Tyre for a robot mower that climbs wet 65% banks; four per machine, 8,000 a year. The wheel's centre runs 70 mm above the ground.

The wheel also steers about an upright axis through the tyre's middle, close beside the blade guard. No point of the tyre may lie more than 74 mm from its centre, in any direction.

The rim is in two parts that clamp the beads from the sides. Measured from the tyre's middle, its flanges stand at ±43 and are 88 mm across. The bead seats are 78 mm across and 6 mm wide. Each flange has a ring-shaped rib at 42.2 mm radius, 3.4 deep. The outboard seat also has four keys, 6 mm wide and standing 3.4 proud. A foam insert fills the hollow and carries the load; there is no air.

Peak drive torque is 8 N m, and one wheel may carry 123 N.

The limit in every direction makes the shape a ball. The carcass is a slice of a 66 mm radius sphere, 88 mm wide, and the tread blocks bring it to about 71 at most. A cylinder of the same width would reach 83.

Foam carries the load, so the natural rubber wall needs only 2.2 mm and can follow the ground. For grip there are 16 pitches of blocks about 4 mm high: a pair in the middle, and groups on the flanks set half a pitch on, so that some edge is always biting. The larger blocks are dimpled.

The bead's bore is 0.3 mm smaller in radius than its seat, and a groove takes each flange's rib, so side forces can't pull the bead out. Four pockets take the keys. At 8 N m each key pushes with about 50 N. I mould pockets in both beads, so the tyre fits either way round.

It is cured between two side plates and four tread slides, then stripped off its core.

CAD program (CadQuery, mm):

```python
"""Tyre."""

from math import atan2, cos, degrees, pi, sin, sqrt
import cadquery as cq

TYRE_R = 70
TYRE_HALF, TYRE_WALL, BEAD_R, BEAD_OUT, BEAD_W, KNOB_H, PITCHES = 44, 2.2, 39, 43, 6, 4, 16
BEAD_RIB_R, BEAD_RIB_H = 42.2, 3.4
RIM_FLANGE_R = 44
SIDES = (0, 90, 180, 270)


def prism(length, width, radius, z0, z1, draft):
    """A rounded oblong at z0, drawn to z1 and narrowing by the draft."""
    plane = cq.Plane(origin=(0, 0, z0), xDir=(1, 0, 0), normal=(0, 0, 1 if z1 > z0 else -1))
    oblong = cq.Sketch().rect(length, width).vertices().fillet(radius)
    return cq.Workplane(plane).placeSketch(oblong).extrude(abs(z1 - z0), taper=draft)


def spun(shape, turn):
    return shape.rotate((0, 0, 0), (0, 0, 1), turn)


def turned(*corners):
    """A radius-height profile, revolved about z."""
    body = cq.Workplane("XZ").polyline(corners).close().revolve(360, (0, 0, 0), (0, 1, 0))
    return spun(body, 20)


def placed(turns, shapes):
    group = cq.Workplane()
    for turn in turns:
        for shape in shapes:
            group = group.add(spun(shape, turn))
    return group


def bead_keys(side, grow=0):
    """Four keys on a bead's seat."""
    key = prism(5.4 + 2 * grow, 6 + 2 * grow, 0.8, side * (BEAD_OUT + 0.5), side * (BEAD_OUT - BEAD_W - grow), 1)
    return placed(SIDES, [key.translate((BEAD_R + 0.7, 0, 0))])


def bead_rib(side, grow=0):
    """The rib that locks a bead."""
    root, tip, half = side * (BEAD_OUT + 0.5), side * (BEAD_OUT - BEAD_RIB_H - grow), 0.6 + grow
    return turned(
        (BEAD_RIB_R - half - 0.1, root),
        (BEAD_RIB_R + half + 0.1, root),
        (BEAD_RIB_R + half, tip),
        (BEAD_RIB_R - half, tip),
    )


CARCASS_R, SHOULDER_R = TYRE_R - KNOB_H, 12


def carcass(inset, bore):
    """The tyre's barrel, a slice of a ball, without its tread."""
    half, crown, shoulder = TYRE_HALF - inset, CARCASS_R - inset, SHOULDER_R - inset
    # centre of the shoulder's arc, tangent to the crown and to the flat side
    z = half - shoulder
    x = sqrt((crown - shoulder) ** 2 - z**2)
    angle = atan2(z, x)
    edge_x, edge_z = crown * cos(angle), crown * sin(angle)
    middle_angle = (angle + pi / 2) / 2
    mid_x, mid_z = x + shoulder * cos(middle_angle), z + shoulder * sin(middle_angle)
    body = (
        cq.Workplane("XZ")
        .moveTo(bore, -half)
        .lineTo(x, -half)
        .threePointArc((mid_x, -mid_z), (edge_x, -edge_z))
        .threePointArc((crown, 0), (edge_x, edge_z))
        .threePointArc((mid_x, mid_z), (x, half))
        .lineTo(bore, half)
        .close()
        .revolve(360, (0, 0, 0), (0, 1, 0))
    )
    return spun(body, 98 / PITCHES)


def knob(offset, length, width, radius, height, dimple):
    """A tread block on the crown, offset from the tyre's middle."""
    block = prism(width + 2.6, length + 2, radius + 1.4, -1.2, height, 18)
    if dimple:
        block = block.cut(prism(dimple + 0.5, dimple + 0.5, 0.5 + radius * 0.4, height + 0.1, height - 1.2, 30))
    return block.translate((0, 0, CARCASS_R)).rotate((0, 0, 0), (0, 1, 0), 90 - degrees(offset / CARCASS_R))


def tyre_room():
    """The hollow, and the seats of both beads."""
    ledge, flange, seat = BEAD_OUT - BEAD_W, RIM_FLANGE_R + 0.2, BEAD_R - 0.3
    hollow = turned(
        (0, -ledge),
        (BEAD_R + 1, -ledge),
        (BEAD_R + 16, -TYRE_HALF),
        (TYRE_R, -TYRE_HALF),
        (TYRE_R, TYRE_HALF),
        (BEAD_R + 16, TYRE_HALF),
        (BEAD_R + 1, ledge),
        (0, ledge),
    )
    seats = turned(
        (0, -46),
        (flange, -46),
        (flange, -BEAD_OUT),
        (seat, -BEAD_OUT),
        (seat, BEAD_OUT),
        (flange, BEAD_OUT),
        (flange, 46),
        (0, 46),
    )
    locks = cq.Workplane()
    for side in (1, -1):
        locks = locks.add(bead_keys(side, 0.1)).add(bead_rib(side, 0.1))
    return carcass(TYRE_WALL, BEAD_R - 3).intersect(hollow).union(seats).union(locks)


step = 360 / PITCHES
middle = [knob(s * 6.8, 12.5, 11, 1.5, KNOB_H + 0.1, 5) for s in (-1, 1)]
flank = [
    knob(s * 20, 10, 11.5, 3.5, 4, 4)
    .union(knob(s * 28, 3.5, 9, 0.8, 2.4, 0))
    .union(knob(s * 35.5, 9, 8, 2.5, 4.6, 0))
    for s in (-1, 1)
]
tread = placed([k * step for k in range(PITCHES)], middle).add(
    placed([(k + 0.5) * step for k in range(PITCHES)], flank)
)

result = carcass(0, 30).cut(tyre_room()).union(tread)
```
